Between the three turning discs of an indexer's spindle brake stand two plates that must not turn. This is one of them. Positions are from the spindle axis.

- Discs: 148 mm across, with 1 mm between neighbours when the brake is open.
- Piston and housing press the pack together between 140 and 148 mm diameter; the plate follows by up to 0.6 mm.
- Housing: 160 mm bore, with three 4 mm dowels parallel to the axis, 77 mm from it, at 75, 225 and 315 degrees.
- Load: the brake holds 150 N m on six rubbing faces, two of them on this plate.
- Cutting forces reverse, so play on the dowels shows as movement of the work.
- It runs in oil.
- Two per indexer, 600 a year.

Two of the six rubbing faces bring 50 N m into this plate, and it must pass that to the housing while still sliding freely. Three open notches in the rim do both. Each dowel takes 50 / 0.077 / 3 = 216 N.

The notches are 4.06 mm wide. The 0.06 mm of play lets the plate slide, and at 77 mm radius it allows only about 0.045 degrees of turn. To hold that width they are milled after the ring has been laser cut. They run 0.5 mm deeper than the dowels need. Together the three also centre the plate, and its 159.4 mm rim stays about 0.3 mm clear of the housing bore.

The sheet is 0.8 mm spring steel, which leaves 0.1 mm on each side when the brake is open. The 130 mm bore gives a 9 mm wide overlap with the discs, and the pressed band lies wholly inside it.

The model, in FreeCAD:

```python
"""Brake plate. It stands between two discs, and slides on three dowels in milled notches."""

import FreeCAD as App
import Part
from FreeCAD import Vector

DISC_D = 148
DISC_SHEET = 0.8
PLATE_D = 159.4
PLATE_BORE = 130
PLATE_NOTCH = 4.06
PLATE_PIN_ANGLES = (75, 225, 315)
CYLINDER_D = 160


def key_outline(length, width):
    r = width / 2
    c = length / 2 - r
    return Part.Face(Part.Wire([
        Part.LineSegment(Vector(-c, -r, 0), Vector(c, -r, 0)).toShape(),
        Part.Arc(Vector(c, -r, 0), Vector(c + r, 0, 0), Vector(c, r, 0)).toShape(),
        Part.LineSegment(Vector(c, r, 0), Vector(-c, r, 0)).toShape(),
        Part.Arc(Vector(-c, r, 0), Vector(-c - r, 0, 0), Vector(-c, -r, 0)).toShape(),
    ]))


def plate_notches():
    key = key_outline(CYLINDER_D - DISC_D - 1, PLATE_NOTCH).translated(Vector(CYLINDER_D / 2, 0, 0))
    return [key.rotated(Vector(0, 0, 0), Vector(0, 0, 1), angle) for angle in PLATE_PIN_ANGLES]


notches = [notch.extrude(Vector(0, 0, DISC_SHEET)) for notch in plate_notches()]
plate = Part.makeCylinder(PLATE_D / 2, DISC_SHEET).cut(Part.makeCylinder(PLATE_BORE / 2, DISC_SHEET))
# The seam of the rim goes into the first notch, so that it splits no face
plate.rotate(Vector(0, 0, 0), Vector(0, 0, 1), PLATE_PIN_ANGLES[0])
plate = plate.cut(notches)

result = plate
Part.show(result)
```
